The blind side of a gearbox shows the end of a hollow output shaft, turning at 7 r/min, which must be covered so that fingers cannot reach it. Heights run from the gearbox's painted face. A round spigot, 51 mm in diameter and 2 mm high, surrounds the shaft and has two M3 threads, 46 mm apart and 5.5 mm deep. The shaft is 30 mm across and ends at 3.5 mm; allow at least 4 mm more for the machine's own shaft and its retaining screw.

To stay within the width of the motor, the cover may rise to 15 mm. It comes off whenever the machine's shaft is fitted, and may be knocked by tools. It does not have to seal. Production is 6,000 a year.

A guard that gets knocked and often removed should be tough and light, so I mould it in glass-filled nylon.

The cap is 58 mm across and domed to 11.7 mm. Its middle is hollow over 36 mm and rises to 9.7 mm inside at the centre. That leaves 6.2 mm above the shaft end there, and over 4 mm at the shaft's rim.

The skirt drops over the 51 mm spigot. Four small ribs inside it centre the cap with about 0.3 mm of clearance, which is easier to hold than a full round fit. Two bosses stand on the spigot, so the screws clamp plastic against metal and do not bend the dome. The screws sit in notches open to the rim, on a floor at 7.3 mm, and M3 × 10 then gives 4.7 mm of thread.

Four sector recesses bring the outer part of the dome down to a 2 mm wall, but only where they lie. Left solid, the four lands between them would be 3 to 4.9 mm thick, and would sink and hold voids in this nylon. So the mould's core reaches up into them from below, and leaves 2 mm under the dome and beside the recesses and notches. The recesses are 45° wide, which gives the core 1.5 mm of steel beside each notch; at 50° it would have 0.6 mm, too thin to last.

The model, in build123d:

```python
"""Shaft cap."""

import math
from functools import cache
from build123d import *

DRAFT, CORE_DRAFT = 0.5, 2  # degrees: the dome's sides, its core and the ribs have twice the first, the screw bosses the second
CLEAR = {3: 3.4, 4: 4.5, 6: 6.6}
CAP_SPIGOT_D, CAP_SPIGOT_L = 51, 2
CAP_D, CAP_RIM_H, CAP_H, CAP_FLOOR_H, CAP_WALL, CAP_SCREWS = 58, 7.8, 11.7, 7.3, 2, 46
CAP_SECTOR_D, CAP_SECTOR, CAP_NOTCH_W = 40, 45, 6.6  # wider sectors would thin the core beside the notches


def polar(radius, angle):
    return radius * math.cos(math.radians(angle)), radius * math.sin(math.radians(angle))


def lean(length, angle):
    return length * math.tan(math.radians(angle))


CAP_HOLES = [(CAP_SCREWS / 2, 0), (-CAP_SCREWS / 2, 0)]


def chamfered(outline):
    """A turned outline as (radius, place) points, with its chamfers cut."""
    corners = [Vector(corner[0] / 2, corner[1]) for corner in outline]
    points = []
    for k, corner in enumerate(corners):
        if len(outline[k]) == 3:
            points += [corner + (corners[n % len(corners)] - corner).normalized() * outline[k][2] for n in (k - 1, k + 1)]
        else:
            points.append(corner)
    return [(point.X, point.Y) for point in points]


def half_section(outline, plane=Plane.XY):
    """The sketch to revolve about that plane's normal."""
    with BuildSketch(Plane(plane.origin, plane.x_dir, -plane.y_dir)) as sketch:
        Polygon(*chamfered(outline), align=None)
    return sketch.sketch


def inside(outline, plane=Plane.XY):
    """The sketch between an outline and its axis: a shaft, or what a boring tool takes."""
    return half_section([(0, outline[0][1]), *outline, (0, outline[-1][1])], plane)


@cache
def round_cut(*outline):
    """A round tool along z, to be placed at each hole."""
    with BuildPart() as tool:
        revolve(inside(outline), Axis.Z)
    return tool.part


def cap_dome(diameter, rim_h, height):
    with BuildPart() as dome:
        with BuildSketch(Plane.XZ):
            with BuildLine():
                top = (diameter / 2 - lean(rim_h, 2 * DRAFT), rim_h)
                Polyline((0, height), (0, 0), (diameter / 2, 0), top)
                TangentArc((0, height), top, tangent=(1, 0))
            make_face()
        revolve(axis=Axis.Z)
    return dome.part


def cap_recesses(grow):
    """Four sectors and two screw notches, all open to the rim."""
    with BuildSketch() as sketch:
        with PolarLocations(0, 4, 45):
            Polygon((-grow / math.sin(math.radians(CAP_SECTOR / 2)), 0), polar(CAP_D, -CAP_SECTOR / 2 - 2 * grow), polar(CAP_D, CAP_SECTOR / 2 + 2 * grow), align=None)
        Circle(CAP_SECTOR_D / 2 - grow, mode=Mode.SUBTRACT)
        with PolarLocations(CAP_SCREWS / 2 + CAP_NOTCH_W, 2):
            SlotCenterToCenter(2 * CAP_NOTCH_W, CAP_NOTCH_W + 2 * grow)
    return sketch.sketch


ledge, room_d = CAP_FLOOR_H - CAP_WALL, CAP_SECTOR_D - 2 * CAP_WALL
land = 45 - CAP_SECTOR / 2  # half the angle between two recesses

# the mould's core above the ledge: the room in the middle, with an arm into each land that passes round the notches
with BuildPart() as core:
    add(round_cut((room_d, ledge), (room_d - 2 * lean(CAP_H - ledge, 2 * DRAFT), CAP_H)))
    with BuildSketch(Plane.XY.offset(ledge)), PolarLocations(CAP_WALL / math.sin(math.radians(land)), 4):
        Polygon((0, 0), polar(CAP_D / 2, -land), polar(CAP_D / 2, land), align=None)
    extrude(amount=CAP_H - ledge, taper=2 * DRAFT)
    with BuildSketch(Plane.XY.offset(ledge)), PolarLocations(CAP_SCREWS / 2 + CAP_NOTCH_W, 2):
        SlotCenterToCenter(2 * CAP_NOTCH_W, CAP_NOTCH_W + 2 * CAP_WALL)
    extrude(amount=CAP_H - ledge, taper=-2 * DRAFT, mode=Mode.SUBTRACT)
    add(cap_dome(CAP_D - 2 * CAP_WALL - 0.8, CAP_H - CAP_WALL - 3.3, CAP_H - CAP_WALL), mode=Mode.INTERSECT)
with BuildPart() as cap:
    add(cap_dome(CAP_D, CAP_RIM_H, CAP_H))
    with BuildSketch(Plane.XY.offset(CAP_FLOOR_H)):
        add(cap_recesses(0))
    extrude(amount=CAP_H - CAP_FLOOR_H, mode=Mode.SUBTRACT)
    revolve(inside([(CAP_D - 2 * CAP_WALL - 0.4, 0), (CAP_D - 2 * CAP_WALL - 0.8, ledge)]), Axis.Z, mode=Mode.SUBTRACT)
    add(core.part, mode=Mode.SUBTRACT)
    # screw bosses stand on the spigot, and ribs centre the skirt on it
    with BuildSketch(Plane.XY.offset(ledge)), PolarLocations(CAP_SCREWS / 2 + 0.8, 2):
        SlotCenterToCenter(1.6, CAP_NOTCH_W)
    extrude(amount=CAP_SPIGOT_L - ledge, taper=CORE_DRAFT)
    with BuildSketch(Plane.XY.offset(ledge)), PolarLocations(CAP_SPIGOT_D / 2 + 0.2, 4, 45):
        Rectangle(2.2, 1.4, align=(Align.MIN, Align.CENTER))
    extrude(amount=-ledge, taper=2 * DRAFT)
    with Locations(CAP_HOLES):
        add(round_cut((CLEAR[3] + 0.2, 0), (CLEAR[3], CAP_FLOOR_H)), mode=Mode.SUBTRACT)

result = cap.part
```
